- Lower fixing of a traction gas spring that balances a lid.
- Datum: axis of the lower ball stud, where the stud's shoulder bears. x points away from a steel column, y runs along the column, z along the stud's thread into the part.
- Column: its face is at x = -61, 3 thick, with 6.6 holes at y = ±31, z = 8. Screws come through from behind.
- Ball stud: M8, thread 10 long, ball centre at z = -18. The spring swings about 2 degrees.
- The column's folded edge leaves room up to z = 37.
- Pull: 760 N along y, toward the lid, constant for years.
- Dry, 15 to 35 °C.
- We need 40 a year.

The spring pulls 760 N at 61 from the column, a tipping moment of 46 N m. That asks for a wide foot. I mill a triangular bracket from 16 mm 6061 plate: 80 long at the column, narrowing to a nose of 22 round the stud.

The two M6 threads lie 62 apart in the foot. The bracket tips about its far edge, 71 from the loaded screw, so that screw carries about 650 N, little for an M6. The threads are 15 deep because they are in aluminium.

The ball stands 26 to one side of the bracket's middle plane, which adds a twist of 760 × 0.026 = 20 N m. The wide spacing helps here too: it comes to about 320 N sideways on each screw.

The stud's M8 thread goes right through the 16 mm, so all 10 of the stud engage. The outer corners are rounded, and no pocket is needed.

The model, in build123d:

```python
"""Strut anchor. About the lower ball stud, which stands under z = 0."""

import math
from build123d import *

G18 = 9.73
G18_PITCH = 0.907
PITCH = {3: 0.5, 4: 0.7, 5: 0.8, 6: 1, 8: 1.25, G18: G18_PITCH, 10: 1.5, 12: 1, 14: 1}
DRILL_ANGLE = 140
BRACKET_T = 3
LEVER_X = 391
COLUMN_X = 327
ANCHOR_H = 80
ANCHOR_T = 16
ANCHOR_SCREW = 31
DOWN = (Align.CENTER, Align.CENTER, Align.MAX)
PX = (1, 0, 0)
NX = (-1, 0, 0)
PY = (0, 1, 0)
PZ = (0, 0, 1)
CUT = Mode.SUBTRACT


def at(x, y, z, way=PZ, x_dir=None):
    """A place whose z axis points along way."""
    return Plane((x, y, z), x_dir=x_dir or (PY if way[0] else PX), z_dir=way).location


def outline(points, plane=Plane.XY):
    """A closed outline; a third number rounds that corner."""
    with BuildSketch(plane) as sketch:
        Polygon(*[p[:2] for p in points], align=None)
        for x, y, radius in (p for p in points if len(p) > 2):
            fillet(sketch.vertices().sort_by_distance((x, y, 0))[0], radius)
    return sketch.sketch


def drill(places, d, depth):
    """Holes that go in at each place, against its z axis."""
    with Locations(*places):
        Cylinder(d / 2, depth, align=DOWN, mode=CUT)


def drill_point(d):
    return d / 2 / math.tan(math.radians(DRILL_ANGLE / 2))


def core_size(d, pitch=None):
    return round(d - (pitch or PITCH[d]), 1)


def blind(places, d, depth):
    """Holes that end in the drill's point."""
    drill(places, d, depth)
    with Locations(*[place * Pos(0, 0, -depth) for place in places]):
        Cone(0, d / 2, drill_point(d), align=DOWN, mode=CUT)


def tap(places, d, depth):
    """Blind threads, drilled three pitches deeper."""
    drill(places, d, depth)
    blind(places, core_size(d), depth + 3 * PITCH[d])


with BuildPart() as part:
    root = COLUMN_X + BRACKET_T - LEVER_X
    extrude(outline([(root, -ANCHOR_H / 2), (root + 22, -ANCHOR_H / 2, 10), (12, -11, 8), (12, 11, 8), (root + 22, ANCHOR_H / 2, 10), (root, ANCHOR_H / 2)]), ANCHOR_T)
    Hole(4)
    tap([at(root, s * ANCHOR_SCREW, ANCHOR_T / 2, NX) for s in (-1, 1)], 6, 15)

result = part.part
```
